Under each motor of a folding quadcopter, two pairs of clamp halves grip a 16 mm laminate arm tube between two mounting plates. This is the lower half. Heights are from the tube's axis.

- The lower plate's inner face is 10.5 mm below. Its 3.2 mm holes lie 11.25 mm to each side of the axis, and 2.75 mm in from the plate's end.
- M3 x 6 screws come up through this 2 mm plate.
- M3 x 18 screws come down through the upper half and end 5.5 mm below the axis. They must squeeze the tube.
- The upper half stops 0.25 mm above the axis.
- A folded neighbour passes 14.2 mm to the side.
- Full thrust is 9.8 N on two pairs. The mount must be free to turn on the tube until tightened.
- Keep it light; 8,000 a year.

Both sets of screws end in this half, so it carries the threads, and that makes it metal. I mill it from aluminium, tap it and anodise it black.

The block is 27.5 mm wide, inside the neighbour's path, and 5.5 mm thick along the tube, so it ends flush with the plate. An M3 hole then has 1.25 mm of wall on each side along the tube, and 1 mm at the block's outer end. Each hole is tapped through the full 10.25 mm. The long screw takes 5.25 mm from above and the short one 4 mm from below, with 1 mm between their tips.

The top face stops 0.25 mm short of the tube's axis. With the upper half doing the same, 0.5 mm stays open and the screws squeeze the tube before the halves can meet. The seat is a plain 16 mm round, so the motor can be levelled before tightening, though a crash may roll it. A shallow relief, 0.8 mm deep, faces the plate and leaves 1.7 mm of metal at the tube.

The part in build123d (millimetres):

```python
"""Threaded clamp, drawn upside down: the tube's axis is X, and the face toward the lower plate is on top."""

from build123d import *

GAP = 21  # clear height between the mounting plates
TUBE_D = 16
M3 = 3
MOUNT_WIDTH = 27.5
CLAMP_T, CLAMP_SCREW_SPAN = 5.5, 22.5
CLAMP_GAP = 0.5  # left between the halves, so that they squeeze the tube
CLAMP_RELIEF, CLAMP_RELIEF_DEPTH, CLAMP_RELIEF_R = (16.5, 13.5), 0.8, 3.5
CLAMP_HOLE_YS = (CLAMP_SCREW_SPAN / 2, -CLAMP_SCREW_SPAN / 2)
hole_d = M3

top, floor = GAP / 2, GAP / 2 - CLAMP_RELIEF_DEPTH
rim, foot = CLAMP_RELIEF[0] / 2, CLAMP_RELIEF[1] / 2
with BuildPart() as half:
    with BuildSketch(Plane.YZ) as profile:
        Polygon(
            (-MOUNT_WIDTH / 2, CLAMP_GAP / 2), (MOUNT_WIDTH / 2, CLAMP_GAP / 2), (MOUNT_WIDTH / 2, top),
            (rim, top), (foot, floor), (-foot, floor), (-rim, top), (-MOUNT_WIDTH / 2, top), align=None,
        )
        fillet(profile.vertices().filter_by_position(Axis.Y, floor, floor), CLAMP_RELIEF_R)
        Circle(TUBE_D / 2, mode=Mode.SUBTRACT)
    extrude(amount=CLAMP_T / 2, both=True)
    with Locations(*[(0, y, top) for y in CLAMP_HOLE_YS]):
        Hole(hole_d / 2)

result = half.part
```
